This is the right half of the body shell of a hand-launched electric aeroplane that lands on its belly at up to 1.25 kg. It is glued to the left half at y = 0. Sizes are in mm from the nose at the boom's axis: x aft, y right, z up.

- Enclose a frame whose outer face is at y = 19, x 29 to 381, z −53 to 13.
- Meet the wing root at y = 37.2.
- Pass a 7.8 joiner at x 280, z 6, and a 3 mm wing pin at x 344, z −1.5. The pin must find its way in by itself.
- Hold a 1.5 thick root plate with its inner face at y = 29.5, x 264 to 316.
- Hold a 2.4 aerial whose foot is at (115, 20.5, −37), pointing aft, outward and down.
- Carry two lift-off hatches on 5 × 2 magnets.
- Leave room for the camera mount, x 2 to 33, whose front is 34 wide, 25 high and 10 deep, with its middle at y 0, z −49.5; and for the antenna, whose nut is 8 across flats, and which stands upright at x 28, y 0, from z −28 out through the top, on a tongue of the frame that is 14 wide and reaches forward to x 21.
- Leave room for two payload posts, 5.5 across flats, at x 272 and 294, y 0, which reach down from z −50 to −65.
- Leave room for the motor mount, a 30 mm square that stands on its corner on the boom's axis from x 377 aft, and for its bulkhead at x 375.5.
- Pass the wing's electrical socket, 10.2 × 2.5, at x 304, z 4.
- Let cooling air in near the nose and out at the rear.
- Keep it light. 3,000 a year.

The shell must take belly landings and weigh little, so it is bead foam, moulded in a tool that parts at the middle plane. The core pulls out sideways, so the bay and the pockets have 2° of draft. The magnet seats lie across that pull, but they are only 2 mm deep, and the foam gives enough to come off their pins. The aerial's hole slants to it by 41°, so it is drilled after moulding.

The bay reaches y = 19.05, a glue line outside the frame. Solid foam from there to the 32 mm half width would be heavy, so four pockets beside the frame and a fifth under its rear leave a skin of about 4 mm, with ribs of 5 to 7 mm between them that back the skin against the ground.

At the root the foam ends at y = 37, leaving 0.2 mm to the wing. The joiner's way is 8.2 mm. The pin's way is 3.4 mm and starts as a funnel 6.4 mm wide and 4.4 mm deep, so that the pin centres itself. A recess with a ledge seats the root plate.

Four magnet seats lie along the hatch line, at y = 24. A scoop in the side takes in air, and an opening in the belly lets it out.

CAD program (CadQuery, mm):

```python
"""Pod right."""

from math import cos, pi, radians, sin, tan
import cadquery as cq

AXIS_HEIGHT = 68  # of the boom over the belly
FOAM_DRAFT = 2
BOND = 0.05  # glue line
POD = [(-2, 22, -39, -29, -35, 3.4, 3.4), (5, 24, -50, -25, -35, 3, 3.6), (14, 26, -58, -19, -35, 2.8, 3.8), (28, 28, -66, -12, -35, 2.6, 4),
       (50, 30, -68, -4, -33, 2.6, 4.5), (80, 31, -68, 5, -29, 2.6, 4.5), (120, 32, -68, 15, -23, 2.6, 4.5), (160, 32, -68, 21, -17, 2.6, 4.5),
       (200, 32, -68, 25, -12, 2.6, 4.5), (240, 32, -68, 26, -10, 2.6, 4.5), (280, 31, -67, 27, -10, 2.4, 4.5), (315, 30, -63, 26, -10, 2, 4),
       (350, 28, -55, 24, -10, 1.7, 3), (386, 26.5, -47, 24, -10, 1.52, 2)]
ROOT_Y, STUB_END = 37, (390, -8.5)
STUB = [(384, -1.6), (370, 3), (350, 9), (320, 15), (285, 18), (252, 16), (234, 10), (229, 4), (234, -2), (260, -7), (320, -13), (382, -16)]
SEAT = [(42, -25), (124, -19), (142, -2), (204, -2), (206, 4), (236, 4), (258, 13), (305, 13), (381, -4.5), (384, -8.5), (392, -8.5)]  # where the hatches lie on the pod
BAY = [(28, -55), (312, -55), (351, -38), (382, -20), (382, 40), (42, 40), (42, -19), (28, -21)]
POD_WALL = 4
POD_POCKETS = [(90, 136, -27, 30), (141, 186, -8, 30), (191, 236, -8, 30), (241, 284, -14, 30), (289, 381, -21, 18.5)]  # from, to, top, depth; ribs stand between them
SIDE_SCOOP, SIDE_INLET = [(55, -48), (83, -45), (83, -54), (66, -54)], (69, 83, -54, -46)
BELLY_STEP, STEP_Y = [(288, -70), (294, -61), (326, -40), (346, -21), (392, -21), (392, -70)], 23
AIR_OUTLET, AIR_OUTLET_HALF = (338, 362, -70, -25), 7
MAGNET_D, MAGNET_T, MAGNET_Y = 5, 2, 24
NOSE_MAGNETS, WING_MAGNETS = (72, 194), (216, 352)
SHEET = 1
FRAME_HALF = 18
FLOOR_Z = -50
PAYLOAD_X, PAYLOAD_POST = (272, 294), (5.5, 15)  # two M3 posts on either side of the balance point: flats, length
PLATFORM_Z = -28
NOSE_BULKHEAD_X = 33
MOTOR_BULKHEAD_X = 375.5
ROOT_PLATE_Y, ROOT_PLATE = 29.5, [(264, -3), (316, -3), (316, 9), (305, 12), (264, 12)]
SPAR_X = 280
SPAR_Z = 6
SPAR_BORE = 8
ROD_D = 3  # the wing's pin
PIN_X = 344
PIN_Z = -1.5
PIN_Y = 15
PIN_FUNNEL = (6.4, 5)
PLUG_X = 304
PLUG_Z = 4
MOUNT_SIDES = (30, 28)
MOUNT_R = 3
BEZEL_X = 2
BEZEL = (34, 25, 10)
BEZEL_Z = -49.5
BEZEL_WALL = 1.6
CAMERA = (19, 19, 16)
ANTENNA_X = 28
SMA_NUT = 8
AERIAL_AT, AERIAL_WAY, AERIAL_D, AERIAL_L = (115, 20.5, -37), (0.55, 0.75, -0.37), 2.4, 48


def rect(x0, x1, y0, y1):
    return [(x0, y0), (x1, y0), (x1, y1), (x0, y1)]


def across(outline, y0, y1, draft=0):
    """An outline in x and z, drawn across from y0 to y1, narrowing by the draft."""
    if not draft:
        return cq.Workplane("XZ", origin=(0, y0, 0)).polyline(outline).close().extrude(y0 - y1)
    near = cq.Wire.makePolygon([cq.Vector(x, y0, z) for x, z in outline], close=True)
    far = near.offset2D(-abs(y1 - y0) * tan(radians(draft)), "intersection")[0]
    return cq.Workplane(obj=cq.Solid.makeLoft([near, far.translate(cq.Vector(0, y1 - y0, 0))]))


def pin(start, way, d, length):
    return cq.Solid.makeCylinder(d / 2, length, cq.Vector(*start), cq.Vector(*way))


def arch(x, half, top, mid, full):
    """Half of a section, from side to side. full: 2 is an ellipse, 4 nearly square, under 2 a ridge."""
    turns = [k * pi / 12 for k in range(13)]
    reach = [(abs(cos(t)) ** full + abs(sin(t)) ** full) ** (-1 / full) for t in turns]
    points = [cq.Vector(x, half * r * cos(t), mid + (top - mid) * r * sin(t)) for r, t in zip(reach, turns)]
    way = cq.Vector(0, 0, (top - mid) * pi / 12)
    return cq.Edge.makeSpline(points, tangents=[way, way * -1], parameters=list(range(13)), scale=False)


def pod_loft(wall=0):
    sections = [cq.Wire.assembleEdges([arch(x, half - wall, crown - wall, mid, above), arch(x, half - wall, belly + wall, mid, below)])
                for x, half, belly, crown, mid, above, below in (POD[3:] if wall else POD)]
    return cq.Workplane(obj=cq.Solid.makeLoft(sections))


def pod_skin():
    stub = (
        cq.Workplane("XZ")
        .spline(STUB)
        .threePointArc(STUB_END, STUB[0])
        .close()
        .extrude(ROOT_Y, both=True)
    )
    return pod_loft().union(stub)


def magnet_seat(x, y):
    """The plane of the hatches' seat, where two magnets meet."""
    (x0, z0), (x1, z1) = next((a, b) for a, b in zip(SEAT, SEAT[1:]) if a[0] <= x <= b[0])
    return cq.Plane(origin=(x, y, z0 + (z1 - z0) * (x - x0) / (x1 - x0)), xDir=(x1 - x0, 0, z1 - z0), normal=(z0 - z1, 0, x1 - x0))


def motor_room():
    """Round the motor mount and its bulkhead."""
    side = MOUNT_SIDES[0] + 0.5
    return (
        cq.Workplane("YZ", origin=(MOTOR_BULKHEAD_X - 3, 0, 0))
        .rect(side, side)
        .extrude(22)
        .edges("|X")
        .fillet(MOUNT_R)
        .rotate((0, 0, 0), (1, 0, 0), 45)
    )


def pod_rooms():
    """What the core of the mould hollows out of the left half."""
    width, height, depth = BEZEL
    foot, top, cheek = BEZEL_Z - height / 2 - 0.2, BEZEL_Z + height / 2 + 0.2, CAMERA[0] / 2 + BEZEL_WALL + 0.4
    hollow = pod_loft(POD_WALL)
    rooms = across(BAY, 0, -FRAME_HALF - SHEET - BOND, FOAM_DRAFT)
    for x0, x1, roof, deep in POD_POCKETS:
        rooms = rooms.union(hollow.intersect(across(rect(x0, x1, -AXIS_HEIGHT, roof), 0, -deep, FOAM_DRAFT)))
    rooms = (
        rooms
        .union(across(rect(-10, BEZEL_X + depth + 0.3, foot - 10, top), 0, -width / 2 - 0.2))
        .union(across(rect(0, BAY[0][0] + 3, BEZEL_Z - 4, top), 0, -width / 2 + 0.4))
        .union(across(rect(0, NOSE_BULKHEAD_X + 0.3, foot, top), 0, -cheek))
        .union(across(rect(0, BAY[0][0], foot - 10, top), 0, -cheek))
        .union(across(rect(ANTENNA_X - 8, BAY[0][0] + 3, top - 1, PLATFORM_Z + 5), 0, -9))
        .union(across(rect(*AIR_OUTLET), 0, -AIR_OUTLET_HALF, FOAM_DRAFT))
        .union(pin((ANTENNA_X, 0, PLATFORM_Z), (0, 0, 1), SMA_NUT + 1.6, 30))
    )
    for x in PAYLOAD_X:
        rooms = rooms.union(pin((x, 0, FLOOR_Z), (0, 0, -1), PAYLOAD_POST[0] + 1.1, 20))
    return rooms.union(motor_room())


def moulded_pod():
    """The left half."""
    half, (mouth, deep) = POD[9][1], PIN_FUNNEL
    pod = (
        pod_skin()
        .intersect(across([(-10, -80), (SEAT[-1][0], -80), *SEAT[::-1], (SEAT[0][0] - 2, 30), (-10, 30)], 0, -50))
        .cut(pod_rooms())
        .cut(across(SIDE_SCOOP, -half - 2, -half + 5, FOAM_DRAFT))
        .cut(across(rect(*SIDE_INLET), -half + 5, -FRAME_HALF, FOAM_DRAFT))
        .cut(across(BELLY_STEP, -STEP_Y, -ROOT_Y, -FOAM_DRAFT))
    )
    # recess with a ledge for the root plate, and ways for joiner, pin and wing socket
    (x0, z0), (x1, z1) = ROOT_PLATE[:2]
    pod = (
        pod
        .cut(across([(x0 - 0.5, z0), (x1 + 0.5, z1), (x1 + 0.5, 30), (x0 - 0.5, 30)], -ROOT_Y - 1, -ROOT_PLATE_Y + BOND))
        .cut(pin((SPAR_X, -ROOT_Y, SPAR_Z), (0, 1, 0), SPAR_BORE + 0.2, 20))
        .cut(pin((PIN_X, -ROOT_Y, PIN_Z), (0, 1, 0), ROD_D + 0.4, ROOT_Y - PIN_Y))
        .cut(cq.Solid.makeCone(mouth / 2, ROD_D / 2, deep, cq.Vector(PIN_X, -ROOT_Y, PIN_Z), cq.Vector(0, 1, 0)))
        .cut(across(rect(PLUG_X - 6, PLUG_X + 6, PLUG_Z - 2.5, PLUG_Z + 2.5), -FRAME_HALF, -ROOT_Y))
    )
    for x in NOSE_MAGNETS + WING_MAGNETS:
        pod = pod.cut(cq.Workplane(magnet_seat(x, -MAGNET_Y)).circle(MAGNET_D / 2 + BOND).extrude(MAGNET_T, both=True))
    return pod


def make_pod_left():
    (x, y, z), (dx, dy, dz) = AERIAL_AT, AERIAL_WAY
    return moulded_pod().cut(pin((x, -y, z), (dx, -dy, dz), AERIAL_D + 2 * BOND, AERIAL_L))


result = make_pod_left().mirror("XZ")
```
